A vacuum pump's rotor is driven by its motor through a jaw coupling, and this hub sits on both shafts: two per pump, 6,000 a year.

Take the shaft's shoulder as datum. From there a 19 mm seat runs 16 mm to the shaft's end, with a round-ended key of 6 × 6 × 14 mm whose top stands 12 mm from the axis. The other shaft's end is 12 mm further on and carries the same hub, facing this one.

Between them lies a polyurethane spider, 11 mm thick and 40 mm across, with a core of 21 mm and six legs 7 mm wide at 60° spacing. Torque is 4.9 N·m at 1,450 rpm, in one direction. The hub must not creep along its shaft. On the pump's side it has to pass through a 63 mm hole during assembly, and the hole's axis lies 10 mm off the shaft's.

One hub for both shafts means three jaws, which fill every second space between the spider's legs. The keyway points along a leg, so two equal hubs interlock with their keys in line.

The jaws reach from 11 to 20 mm radius. Each carries 4,900 / (3 × 15.5) = 105 N, about 1 MPa on the polyurethane. They are 11 mm high and stop 1 mm short of the opposite hub.

Aluminium 6061-T6 is enough. The key presses with 4,900 / 9.5 = 516 N on about 8 × 3 mm, or 22 MPa. The hub is turned from bar, the jaws are milled and the keyway is broached. The keyway runs out into the 7 mm gap for a leg, so the broach passes right through.

An M5 set screw enters over the keyway and presses on the key, which holds the hub in place without marking the shaft. The 40 mm diameter leaves 7.7 mm of metal there for its thread, and passes the 63 mm hole with 31.5 − 10 − 20 = 1.5 mm to spare at the nearest point.

The part in CadQuery (millimetres):

```python
"""Coupling hub."""

import math
import cadquery as cq


def polar(r, angle):
    return r * math.cos(math.radians(angle)), r * math.sin(math.radians(angle))


DRIVE_D = 19
KEY = 6
KEYWAY_TOP = 12.3
HUB_D = 40
HUB_L = 16
JAW_L = 11
JAW_R = 11
JAW_ANGLES = (90, 210, 330)
SPIDER_LEG = 7
HUB_SCREW_D = 5
HUB_SCREW_DEPTH = 9


def spider_outline(centre_r):
    star = cq.Sketch().circle(centre_r)
    for angle in JAW_ANGLES:
        star = star.rect(SPIDER_LEG, 2 * HUB_D, angle=angle)
    return star


gaps = spider_outline(JAW_R)
for angle in JAW_ANGLES:  # room for the other hub's jaws
    gaps = gaps.polygon([(0, 0), polar(HUB_D, angle + 30), polar(HUB_D, angle + 90), (0, 0)])
gaps = gaps.clean()

part = cq.Workplane("XY").circle(HUB_D / 2).extrude(HUB_L + JAW_L)
part = part.cut(cq.Workplane("XY", origin=(0, 0, HUB_L)).placeSketch(gaps).extrude(JAW_L))
part = part.cut(cq.Workplane("XY").circle(DRIVE_D / 2).extrude(HUB_L))
part = part.cut(cq.Workplane("XY").box(KEYWAY_TOP, KEY, HUB_L, centered=(False, True, False)))
part = part.cut(
    cq.Workplane("YZ", origin=(HUB_D / 2, 0, HUB_L / 2))
    .circle(HUB_SCREW_D / 2)
    .extrude(-HUB_SCREW_DEPTH)
)

result = part
```
